At the root of a link in a robot's arm, this piece holds a 30 mm pivot pin, which must turn with the link. Datum: the link's middle plane.

Neighbours:
- two lugs at 13.5 to 19.85 mm either side, and two side walls at 57.5 to 60.5 mm; all are steel, holed to suit and welded on;
- bronze thrust faces of the previous link at ±60.8 mm;
- other parts from 35 mm off the axis;
- the pin has a dimple for an M8 set screw at the middle, 130° from the link's forward direction toward its top, and a grease groove along its top.

A grease nipple, M6, must feed that groove 34 mm to one side of the middle. The cylinder loads the lugs with 20 kN in all, and the pin is held at its ends. Needed: 12 a year.

The cylinder's force enters at the lugs and leaves at the pin's ends, about 68 mm from the middle. If the side walls took none of it, the bending moment would be 10 kN × 51 mm = 510 N·m. A tube 48 mm outside and 30 mm inside sees under 70 MPa from that over the section at the set screw's hole, without counting the pin. At the hole's edge the stress peaks at about three times the plain tube's 55 MPa, some 170 MPa, which is half of S355's yield strength.

The 9 mm wall also gives the M8 set screw a full thread, so no nut or boss is needed. The M6 nipple hole goes through the top at 34 mm and meets the pin's groove.

The tube is 121 mm long, flush with the side walls, and leaves 0.3 mm to each thrust face. It is turned from S355 tube, so that it welds like the plates round it. Four welds shrink it unevenly, so the bore is finished and the threads are cut after welding.

The model, in build123d:

```python
"""Middle arm tube."""

import math
from collections import namedtuple
from functools import cache
from build123d import *

LEAD = -0.5  # the lead-in chamfer of shafts and bores, as a corner of an outline
Link = namedtuple("Link", "length width depth pin eye eye_pin lug_gap floor")
MIDDLE = Link(500, 121, 113, 30, (88, -64), 20, 27, (135, 330))  # the tube takes only its width and pin from here
TUBE_WALL = 9
SET_SCREW_ANGLE = 130
GREASE_Z = 34


def frame(origin=(0, 0, 0), x=(1, 0, 0), z=(0, 0, 1)):
    return Plane(origin, x, z).location


def outline(*corners):
    """A flat face through corners (x, y); a corner (x, y, r) is rounded, and (x, y, -c) is chamfered."""
    if sum(a[0] * b[1] - b[0] * a[1] for a, b in zip(corners, corners[1:] + corners[:1])) < 0:
        corners = corners[::-1]
    points, turns = [Vector(*corner[:2]) for corner in corners], []
    for k, (corner, at) in enumerate(zip(corners, points)):
        size = corner[2] if len(corner) > 2 else 0
        back, ahead = (points[k - 1] - at).normalized(), (points[(k + 1) % len(points)] - at).normalized()
        half = math.radians(back.get_angle(ahead)) / 2
        reach = size / math.tan(half) if size > 0 else -size
        crown = at + (back + ahead).normalized() * (size / math.sin(half) - size) if size > 0 else None
        turns.append((at + back * reach, crown, at + ahead * reach))
    edges = []
    for (start, crown, end), following in zip(turns, turns[1:] + turns[:1]):
        if crown is not None:
            edges.append(Edge.make_three_point_arc(start, crown, end))
        edges += [Edge.make_line(a, b) for a, b in [(start, end)] * (crown is None) + [(end, following[0])] if (a - b).length > 1e-6]
    return Face(Wire(edges))


def half_section(*corners):
    """The section of a round piece about z, through corners (radius, z)."""
    return Plane.XZ * outline(*corners)


def sleeve(bore, outside, start, end, edge=0):
    return half_section((bore / 2, start, edge), (outside / 2, start, edge), (outside / 2, end, edge), (bore / 2, end, edge))


def rod(diameter, start, end, edge=0):
    return half_section((0, start), (diameter / 2, start, edge), (diameter / 2, end, edge), (0, end))


def sink(section, places):
    """Takes a round tool of that section out of the piece at each place."""
    with Locations(*places):
        add(Solid.revolve(section, 360, Axis.Z), mode=Mode.SUBTRACT)


def bores(diameter, depth, places):
    sink(rod(diameter, -depth, 0), places)


def tube_d(link):
    return link.pin + 2 * TUBE_WALL


def set_screw_place(link):
    return Rot(0, 0, SET_SCREW_ANGLE) * Pos(tube_d(link) / 2, 0, 0) * Rot(0, 90, 0)


def grease_place(link):
    return frame((0, tube_d(link) / 2, GREASE_Z), z=(0, 1, 0))


def root_tube(link):
    with BuildPart() as part:
        revolve(sleeve(link.pin, tube_d(link), -link.width / 2, link.width / 2, LEAD))
        bores(8, TUBE_WALL + 2, [set_screw_place(link)])
        bores(6, TUBE_WALL + 2, [grease_place(link)])
    return part.part


@cache
def make_middle_arm_tube():
    return root_tube(MIDDLE)


result = make_middle_arm_tube()
```
